- Hinge pin for the knees and hips of a toy robot that weighs 300 g. It should also brake the joint, so that a pose holds.
- Fork: two plastic cheeks, each from 1.95 to 5.2 mm either side of the joint's middle.
- Tongue between them: plastic, 3.6 mm wide. It turns on the pin.
- The eyes in all three will be made to suit the pin.
- At the hip, the pin's end sits in a recess 4.5 mm across and 2.8 mm deep, which starts at 5.2 mm from the middle.
- Holding torque wanted: 0.07 N m in a deep crouch.
- Worst load: 60 N across the tongue, when a joint is forced against its stop.
- It must not work its way out, and needs no removal.
- 400,000 a year, four in each toy.

Friction rather than strength sets the diameter. For a given tightness, braking torque grows roughly with diameter, so I take 3 mm, about the most that leaves room for a head in the 4.5 mm recess. At 60 N the bending moment is 30 × (3.575 − 0.9) = 80 N mm, and 80 / 2.65 = 30 MPa, which is little for steel.

A solid pin keeps its size, so the tongue's grip depends only on the two diameters. The shank is held to −0.01/+0.02 mm over its nickel.

It is 10 mm long under the head. From the outer face of one cheek it ends 0.4 mm inside the other, so no point sticks out. The head, 4.2 mm across and 0.8 high, stops the press. A knurl rolled under it locks the pin in the first cheek, so only the tongue turns. A plain shank could turn in the cheeks and creep out. The knurl is 3 mm long from the head, so that it stays within the 3.25 mm cheek, and 3.15 mm across its crests, which stand 0.075 mm proud of the shank. It has 18 straight grooves, 0.2 mm deep. At 0.07 N m the crests press on the cheek with 0.07 / 0.0015 = 47 N. With 0.3 mm lost to a lead-in at each end they bite over 2.4 mm, and 47 / (18 × 0.075 × 2.4) is about 15 MPa, which ABS or acetal bears.

The point tapers by 0.3 mm over 0.8 mm to find the three eyes. C10C steel, headed in one blow, suits the number.

The model, in CadQuery:

```python
"""Leg pin."""

import cadquery as cq

LEAD_IN = 0.3
LEG_PIN_D = 3
PIN_LONG = 10
PIN_COLLAR = 1.2
PIN_HEAD_HIGH = 0.8
PIN_POINT = 0.8
KNURL_LONG = 3  # stays within the first cheek
KNURL_PROUD = 0.075  # crests over the shank, on the radius
KNURL_DEEP = 0.2  # from crest to root
KNURL_TEETH = 18


def pin_outline(d, long):
    """Along Z, the head's underside at 0. The point finds the eyes. The knurl is as wide as its crests."""
    r, head = d / 2, (d + PIN_COLLAR) / 2
    return [
        (0, -long),
        (r - LEAD_IN, -long),
        (r, PIN_POINT - long),
        (r, -KNURL_LONG),
        (r + KNURL_PROUD, LEAD_IN - KNURL_LONG),
        (r + KNURL_PROUD, 0),
        (head, 0),
        (head, PIN_HEAD_HIGH - 0.3),
        (head - 0.4, PIN_HEAD_HIGH),
        (0, PIN_HEAD_HIGH),
    ]


d = LEG_PIN_D
long = PIN_LONG

pin = cq.Workplane("XZ").polyline(pin_outline(d, long)).close().revolve(360, (0, 0, 0), (0, 1, 0))

# The knurl's grooves: squares that stand on a corner cut them at 90 degrees
grooves = (
    cq.Workplane("XY")
    .polarArray(d / 2 + KNURL_PROUD, 0, 360, KNURL_TEETH)
    .polygon(4, 2 * KNURL_DEEP)
    .extrude(-KNURL_LONG)
)

result = pin.cut(grooves)
```
